A kiln stand's deck is a 457 mm square pan of 1.9 mm zinc-coated steel that sags too far in the middle when a kiln loads it evenly. Two identical stiffeners are wanted under it, one each side of a central 130 mm opening. Datum: centre of the deck's top face.

- Load on the deck: 1335 N, spread evenly. Sag allowed: 2 mm.
- A sliding vent holder fills the space out to y = ±86.
- The deck's side flanges have their inner faces at x = ±226.6; their bends begin at x = ±224.7.
- Leg tabs and nuts occupy the space beyond y = ±125.
- A 102 mm hose passes underneath, its top 58 mm below the datum.
- Nothing may show above the deck. Every 100 g counts, because the stand is carried by hand.
- Temperature up to 150 °C, damp fumes.
- Quantity: 2,000 a year.

Depth gives stiffness for little mass, so each stiffener is an angle standing on edge, folded once from 1.52 mm zinc-coated sheet. It weighs about 0.21 kg.

The web stands at y = 94, 8 mm clear of the vent holder, and reaches 25 mm below the deck's top, well above the hose. The top flange turns outward to y = 113. That leaves about 16 mm of flat for spot-weld electrodes and 12 mm to the leg tabs. Spot welds leave nothing standing above the deck and need no holes.

It is 444 mm long. The ends stop at x = ±222, short of the deck's bends, so the top lies flat on the sheet. The price is that the load crosses the last 4.6 mm to the side flanges in the deck alone, which makes the end welds the most stressed spot. They need a load test.

The model, in CadQuery:

```python
"""Bearer. Origin: the middle of the deck's top face."""

import cadquery as cq

DECK_T = 1.9  # 14 gauge
SHELF_T = 1.52  # 16 gauge
BEARER_T = SHELF_T
CORNER_R = 3
BEARER_X = 222  # they end short of the flanges and of the legs' tabs
BEARER_WEB_Y, BEARER_TOP_Y = 94, 113  # the web, and the free edge of the top
BEARER_DROP = 25  # the web's lower edge, below the deck's top

# Section of the bent sheet: the bend's radius is t inside and 2 * t outside
bearer = (
    cq.Workplane("YZ")
    .moveTo(BEARER_TOP_Y, -DECK_T)
    .lineTo(BEARER_WEB_Y + 2 * BEARER_T, -DECK_T)
    .tangentArcPoint((-2 * BEARER_T, -2 * BEARER_T))
    .lineTo(BEARER_WEB_Y, -BEARER_DROP)
    .lineTo(BEARER_WEB_Y + BEARER_T, -BEARER_DROP)
    .lineTo(BEARER_WEB_Y + BEARER_T, -DECK_T - 2 * BEARER_T)
    .tangentArcPoint((BEARER_T, BEARER_T))
    .lineTo(BEARER_TOP_Y, -DECK_T - BEARER_T)
    .close()
    .extrude(BEARER_X, both=True)
)

# The free corners of the top and of the web
bearer = bearer.edges("(|Z and >Y) or (|Y and <Z)").fillet(CORNER_R)

result = bearer
```
